- Floor of a welded ram that carries a milling head forward over the work, 400 mm of travel.
- Datum: the ram's front face (y 0), its middle, and the part's underside.
- Welded neighbours: an upright plate at y 0 to 19; side plates 194 mm apart, ending at y 853.
- Below: two rails, 23 mm wide and 820 long, 150 apart, from y 20; M6 every 60 mm.
- Above, on the centre line: a ball screw, axis 28 mm over its seats. Supports at y 148 to 168 and 648 to 675, motor bracket feet at 690 to 738. Behind 738 come a 90 mm square bracket plate and an 80 mm square motor, both centred on the axis.
- The screw's nut housing, 59 mm wide, comes up from below and sweeps y 178 to 628.
- A limit switch passes below, 42 mm right of the middle. The heads of two M10 screws in the underside, at y 265 and 681, trip it at the ends of the travel.
- An earth lug is held on top by an M6 screw, 50 mm left of the middle at y 590.
- Screw thrust: 1,360 N, 4,070 at peak.
- 150 a year.

Rails below and screw above must run parallel, on a part that welding will distort. So it is laser-cut from 19.05 mm S235 plate and welded first. Rail and screw seats are then milled 0.5 mm deep on the finished ram.

- A slot 62 mm wide, from y 173 to 643, lets the nut housing through with 1.5 mm a side.
- The bracket plate hangs 45 mm below an axis that is only 28 mm above the seat. A notch 92 mm wide, open to the rear from y 737, makes room for it and for the motor, with 1 mm a side of the plate and 1 mm in front. Begun at y 738, the laser-cut edge would lie right on the plate's face, and the bracket's screws have only 0.3 mm of play to make up for an edge left long. The feet lose 1 mm of their 48.
- Three 6 mm dowel holes beside the right rail fix its line. The left rail can then be set by running the ram through.
- The thickness gives the M6 rail screws ample thread, tapped right through.

The side plates give the ram its height and most of its stiffness, so the slot costs little.

The model, in CadQuery:

```python
"""Ram base."""

import cadquery as cq


def row(count, pitch, middle=0):
    return [middle + (k - (count - 1) / 2) * pitch for k in range(count)]


def both(*points):
    """Each point and its mirror image across the first coordinate."""
    return [(side * u, v) for side in (-1, 1) for u, v in points]


def moved(points, du, dv):
    return [(u + du, v + dv) for u, v in points]


PLATE_19 = 19.05
SKIM = 0.5  # what is milled off a plate to give a seat
CAP_HEAD = {3: (5.5, 2.5), 4: (7, 3), 5: (8.5, 4), 6: (10, 5), 8: (13, 6), 10: (16, 8), 12: (18, 10), 14: (21, 12)}  # ISO 4762: head, key
DOWEL = (6, 16)
RAIL = {25: (23, 22, 16.6, 6, 11, 9), 20: (20, 17.5, 14.6, 5, 9.5, 8.5)}
BLOCK = {25: (36, 5.5, 70, 46, 84, 58, 45, 57, 8, 14), 20: (30, 4.6, 44, 44, 77.5, 50.5, 36, 32, 5, 6)}
RAIL_PITCH = 60
BLOCK_25, BLOCK_20 = BLOCK[25][0], BLOCK[20][0]
Y_TRAVEL = 400
OVERRUN = 5  # from each limit switch on to the rubber stop
TABLE_Y = 430
SADDLE_Y = 990
Y_SENSOR = (42, 85)
NUT_L = 50
PAD_L = 10
SCREW_L = Y_TRAVEL + NUT_L + 2 * (PAD_L + OVERRUN)
FLOATING_L = 20
FIXED_HOLES, FLOATING_HOLES = both((27, 6), (27, 21)), both((27, FLOATING_L / 2))
BRACKET_SIDE = 90
BRACKET_T = 14
BRACKET_AT = 90
BRACKET_HOLES = both((36, -36), (36, -12))
DRIVE_SEAT_W, DRIVE_SEAT_LAP, DRIVE_SEAT_R = BRACKET_SIDE + 2, 3, 9  # supports and bracket stand on seats that are milled with those of the rails
SPINDLE_D = 96
CARRIER_T = 15
Z_PLATE_T = 18
CARRIER_Y = SPINDLE_D / 2
Z_PLATE_Y = CARRIER_Y + CARRIER_T + BLOCK_25
Z_PLATE_BACK = Z_PLATE_Y + Z_PLATE_T
RISER_H = 25
COLUMN_FACE = Z_PLATE_BACK + BLOCK_20 + RISER_H
RAM_HALF = 97
RAM_L = 853
Y_RAIL_L, Y_RAIL_Y, Y_RAIL_SPAN = 820, 430, 150
Y_RAIL_DOWELS = [((Y_RAIL_SPAN - RAIL[25][0] - DOWEL[0]) / 2, y) for y in row(3, 370, Y_RAIL_Y)]  # datum of the right rail; the left one is tightened last, as the ram is run through
Y_SEAT_W = 36
Y_SHOULDER = 648
RAM_SLOT_HALF = 31
Y_DOGS = [(Y_SENSOR[0], y) for y in row(2, Y_TRAVEL + CAP_HEAD[10][0], SADDLE_Y + Y_SENSOR[1] - COLUMN_FACE - TABLE_Y)]  # screw heads that trip the Y switch
RAM_EARTH_AT = (-50, 590)
EARTH_STUD = 6


def holes(points, d):
    """Cutter for holes through the plate."""
    return cq.Workplane("XY").pushPoints(points).circle(d / 2).extrude(PLATE_19)


def rounded(width, height, radius, y, start, end):
    """A block with rounded upright edges, centred on x = 0."""
    return (
        cq.Workplane("XY", origin=(0, y, start))
        .rect(width, height)
        .extrude(end - start)
        .edges("|Z")
        .fillet(radius)
    )


def rail_holes(length, middle=0):
    return row(int((length - 16) // RAIL_PITCH) + 1, RAIL_PITCH, middle)


def drive_seats(base, shoulder, face, seat):
    """Seats and tapped holes for the two supports and the motor bracket of a ball screw."""
    floating = shoulder - SCREW_L - FLOATING_L
    for start, length in ((floating, FLOATING_L), (shoulder, BRACKET_AT + BRACKET_T)):
        base = base.cut(rounded(DRIVE_SEAT_W, length + 2 * DRIVE_SEAT_LAP, DRIVE_SEAT_R, start + length / 2, seat, face))
    return (
        base
        .cut(holes(moved(FIXED_HOLES, 0, shoulder) + moved(FLOATING_HOLES, 0, floating), 5))
        .cut(holes(moved(BRACKET_HOLES, 0, shoulder + BRACKET_AT), 6))
    )


def make_ram_base():
    notch, half = Y_SHOULDER + BRACKET_AT - 1, BRACKET_SIDE / 2 + 1  # 1 mm clear of the bracket's plate, in front and at the sides
    base = (
        cq.Workplane("XY")
        .polyline([(-RAM_HALF, PLATE_19), (RAM_HALF, PLATE_19), (RAM_HALF, RAM_L), (half, RAM_L), (half, notch), (-half, notch), (-half, RAM_L), (-RAM_HALF, RAM_L)])
        .close()
        .extrude(PLATE_19)
    )
    base = base.cut(rounded(2 * RAM_SLOT_HALF, SCREW_L - PAD_L, 5, Y_SHOULDER - SCREW_L / 2, 0, PLATE_19))  # the nut's housing runs in this slot
    for x in row(2, Y_RAIL_SPAN):
        base = base.cut(cq.Workplane("XY").center(x, RAM_L / 2).rect(Y_SEAT_W, RAM_L).extrude(SKIM))  # rail seat
        base = base.cut(holes([(x, y) for y in rail_holes(Y_RAIL_L, Y_RAIL_Y)], 6))
    base = drive_seats(base, Y_SHOULDER, PLATE_19, PLATE_19 - SKIM)
    return (
        base
        .cut(holes(Y_RAIL_DOWELS, DOWEL[0]))
        .cut(holes(Y_DOGS, 10))
        .cut(holes([RAM_EARTH_AT], EARTH_STUD))
    )


result = make_ram_base()
```
